Two uprights join the base plate of a vacuum robot's lift to the ring above it, and each carries one guide rail. Both sides should use the same part.

Datum: the lower end, the face under the rail, and the middle of the width.

- Base plate and ring stand 439 mm apart. Each has two M6 screws 13 mm either side of the middle and a 5 mm dowel between them, all 8 mm behind the rail's face.
- Rail: 15 mm wide, 380 mm long, its middle at 247 mm, with seven M4 screws 60 mm apart. It must lie straight without adjustment.
- Cable clips: M4, on the front and back edges, 12 mm behind the rail's face, at 70, 190 and 312 mm.
- A can's wall passes behind, 22 mm from the rail's face at the middle.
- Load: when the drive runs on the lift's upper stop, rail blocks at 245 and 406 mm pass each post a tipping moment of up to 250 N m, across its flat side.
- Room air, 80 °C bakes.
- Quantity: 300 a year.

Straightness of the rail is what this part is for. Its seat, a 2.5 mm high edge beside it and both ends are milled in one set-up from 6061 flat bar. The rail is pushed against the edge and screwed down, with nothing to align.

The section is 42 × 16 mm. The 16 mm leave 5 mm either side of the M6 end threads and stay clear of the can. The clip threads 190 mm up lie beside a rail thread, so I count only the 14 mm of width left solid there. The bending moment is 250 × 190/439 = 108 N m: 108,000/(14 × 16²/6) = 181 MPa, against about 276 MPa that 6061-T6 bears.

The end threads are 14 mm deep. The dowel holes are only 7.5 mm deep, because the rail's last thread lies 12 mm below the upper end and a 10 mm hole would touch it.

Clip threads in both edges let the same post, turned half round, serve left and right.

CAD program (OpenSCAD, mm):

```openscad
// Post. The rail lies on x = 0, against the edge.

$fn = 96;

BASE_T = 10;
RING_Z = 449;
POST_X = [104, 120];
POST_W = 42;
POST_SCREW_Y = 13;
RAIL_EDGE = 2.5;  // the rail lies against an edge so high
DOWEL_SEAT = 4.97;
CLIP_THREAD = 9.5;
POST_CLIP_X = 116;
POST_CLIP_Z = [80, 200, 322];
RAIL_LENGTH = 380;
RAIL_WIDTH = 15;
RAIL_PITCH = 60;
RAIL_HOLES = 7;
RAIL_MIDDLE = 257;
COARSE = [[4, 0.7], [6, 1]];  // thread, pitch

POST_T = POST_X[1] - POST_X[0];
POST_H = RING_Z - BASE_T;
POST_THREAD = 14;
POST_DOWEL_DEPTH = 7.5;  // the upper hole ends above the rail's last screw

eps = 0.01;

module bar(x, y, z) {
    translate([x[0], y[0], z[0]])
        cube([x[1] - x[0], y[1] - y[0], z[1] - z[0]]);
}

// Holes go down from z = 0.
module drill(d, depth) {
    translate([0, 0, -depth])
        cylinder(d = d, h = depth + eps);
}

// A blind thread; its core hole runs two pitches further.
module tap(m, depth) {
    pitch = lookup(m, COARSE);
    core = m - pitch;
    end = -depth - 2 * pitch;
    rotate_extrude()
        polygon([
            [0, eps], [m / 2, eps], [m / 2, -depth], [core / 2, -depth],
            [core / 2, end], [0, end - 0.3 * core]
        ]);
}

module at_post_ends() {
    translate([POST_T / 2, 0, POST_H]) children();
    translate([POST_T / 2, 0, 0]) rotate([180, 0, 0]) children();
}

// On the front and the back of an upright that serves either side of the robot.
module at_both_edges(x, width, heights) {
    for (side = [-1, 1], z = heights)
        translate([x, side * width / 2, z])
            rotate([-90 * side, 0, 0])
                children();
}

module post() {
    rail_z = RAIL_MIDDLE - BASE_T;

    difference() {
        union() {
            bar([0, POST_T], [-POST_W / 2, POST_W / 2], [0, POST_H]);
            bar([-RAIL_EDGE, 1], [RAIL_WIDTH / 2, POST_W / 2],
                [rail_z - RAIL_LENGTH / 2, rail_z + RAIL_LENGTH / 2]);
        }

        at_post_ends() {
            for (y = [-POST_SCREW_Y, POST_SCREW_Y])
                translate([0, y, 0]) tap(6, POST_THREAD);
            drill(DOWEL_SEAT, POST_DOWEL_DEPTH);
        }

        for (k = [0 : RAIL_HOLES - 1])
            translate([0, 0, rail_z + (k - (RAIL_HOLES - 1) / 2) * RAIL_PITCH])
                rotate([0, -90, 0])
                    drill(4, POST_T + eps);

        at_both_edges(POST_CLIP_X - POST_X[0], POST_W, [for (z = POST_CLIP_Z) z - BASE_T])
            tap(4, CLIP_THREAD);
    }
}

post();
```
